A hobbing machine's hob speed is set by a pair of spur gears between two parallel shafts, 240 mm apart. Design the larger one. Its partner has 46 teeth of module 4, 36 mm wide.

Both shafts end in the same ISO 14 spline, 8 × 46 × 50, and give each gear 40 mm of length. A 60 mm washer on the shaft's end keeps it there. The fitter swaps the two gears to change speed, so this one must fit either shaft and go on by hand.

As the driven gear it carries 434 N m at 241 rpm: 108 N m from the motor, × 2.5 at the belt, × the ratio of the pair. As the driver it carries 270 N m at 388 rpm. A hob cuts in separate bites, so the load pulses all the time. The gears run under a closed hood, outside the oil baths. Order quantity is 20 a year.

The centres settle the tooth count: 2 × 240 / 4 − 46 = 74 teeth, on a pitch diameter of 296 mm. At 434 N m the teeth carry 434 / 0.148 = 2.9 kN, in pulses. I use 42CrMo4, turned, broached and hobbed, with induction-hardened teeth and a ground bore.

The splined bore suits this load. With three quarters of the flanks bearing, they are pressed with 434,000 / (24 × 8 × 1.5 × 40 × 0.75) = 50 MPa. A 14 mm key, 32 mm long, would see about 275 MPa in the same hub and would soon work loose under a pulsing load.

The hub is 85 mm across and uses the full 40 mm of the shaft's end. The teeth are 36 mm wide, like the partner's, and sit in the middle of it. The gear is therefore the same from both sides and can't be fitted the wrong way round. Both ends of the bore are chamfered by 1 mm to find the spline easily.

The part in CadQuery (millimetres):

```python
"""Speed gear 74."""

from math import acos, cos, degrees, pi, radians, sin, sqrt, tan
import cadquery as cq


def polar(radius, angle):
    return radius * cos(radians(angle)), radius * sin(radians(angle))


HUB_SPLINE = (8, 46, 50, 9)
CORNER_R = 0.5  # in the outer corners of the spline's grooves
PRESSURE, BACKLASH = radians(20), 0.05  # each tooth is thinned by this share of a module
GEAR_M = 4
GEAR_W = 40


def half_tooth(module, teeth, radius):
    """Half the angle that a 20 degree involute tooth takes at a radius."""
    def involute(angle):
        return tan(angle) - angle
    pitch = module * teeth / 2
    thick = module * (pi / 2 - BACKLASH)
    return degrees(thick / 2 / pitch + involute(PRESSURE) - involute(acos(pitch * cos(PRESSURE) / radius)))


def spur_teeth(module, teeth, span):
    """An involute wheel with a tooth on +x, and the root fillets that the hob leaves."""
    pitch = module * teeth / 2
    root, tip = pitch - 1.25 * module, pitch + module
    fillet_of_root = ((root + 0.2 * module, 0), (root + 0.07 * module, 0.076), (root, 0.24))
    foot = fillet_of_root[0][0]
    flank = [(r, half_tooth(module, teeth, r)) for r in (foot, (foot + tip) / 2, tip)]
    rounds = [(r, flank[0][1] + degrees(run * module / r)) for r, run in fillet_of_root]
    step = 360 / teeth

    section = cq.Workplane("XY", origin=(0, 0, span[0])).moveTo(*polar(foot, -flank[0][1]))
    for k in range(teeth):
        at = k * step
        rising = [polar(r, at - a) for r, a in flank]
        falling = [polar(r, at + a) for r, a in flank[::-1]]
        into_root = [polar(r, at + a) for r, a in rounds]
        out_of_root = [polar(r, at + step - a) for r, a in rounds[::-1]]
        section = (
            section.threePointArc(*rising[1:])
            .lineTo(*falling[0])
            .threePointArc(*falling[1:])
            .threePointArc(*into_root[1:])
            .lineTo(*out_of_root[0])
            .threePointArc(*out_of_root[1:])
        )
    return section.close().extrude(span[1] - span[0], combine=False)


def hub_between(d, span, faces):
    """A hub over span, blended into the two faces of its wheel."""
    (low, top), r = faces, d / 2
    return (
        cq.Workplane("XZ")
        .moveTo(0, span[0])
        .lineTo(r, span[0])
        .lineTo(r, low - 1)
        .tangentArcPoint((1, 1))
        .lineTo(r + 1.1, low)
        .lineTo(r + 1.1, top)
        .lineTo(r + 1, top)
        .tangentArcPoint((-1, 1))
        .lineTo(r, span[1])
        .lineTo(0, span[1])
        .close()
        .revolve(360, (0, 0), (0, 1))
    )


def fit_bore(d, span, lead=1):
    """A bore about the z axis, with a lead-in at either end."""
    (low, top), r = span, d / 2
    return (
        cq.Workplane("XZ")
        .polyline([(0, low), (r + lead, low), (r, low + lead), (r, top - lead), (r + lead, top), (0, top)])
        .close()
        .revolve(360, (0, 0), (0, 1))
    )


def splined_bore(span, size):
    """An ISO 14 straight spline, with lead-ins on its minor diameter."""
    count, minor, major, width = size
    r, half = major / 2, width / 2
    x = sqrt(r**2 - half**2)
    slot = (
        cq.Workplane("XY", origin=(0, 0, span[0]))
        .moveTo(0, -half)
        .lineTo(x, -half)
        .threePointArc((r, 0), (x, half))
        .lineTo(0, half)
        .close()
        .extrude(span[1] - span[0])
        .edges("|Z").edges(">X")
        .fillet(CORNER_R)
    )
    bore = fit_bore(minor, span)
    for k in range(count):
        bore = bore.union(slot.rotate((0, 0, 0), (0, 0, 1), 360 * k / count))
    return bore


teeth = 74
hole = 50
spline = HUB_SPLINE

result = (
    spur_teeth(GEAR_M, teeth, (2, GEAR_W - 2))
    .union(hub_between(hole + 35, (0, GEAR_W), (2, GEAR_W - 2)))
    .cut(splined_bore((0, GEAR_W), spline))
)
```
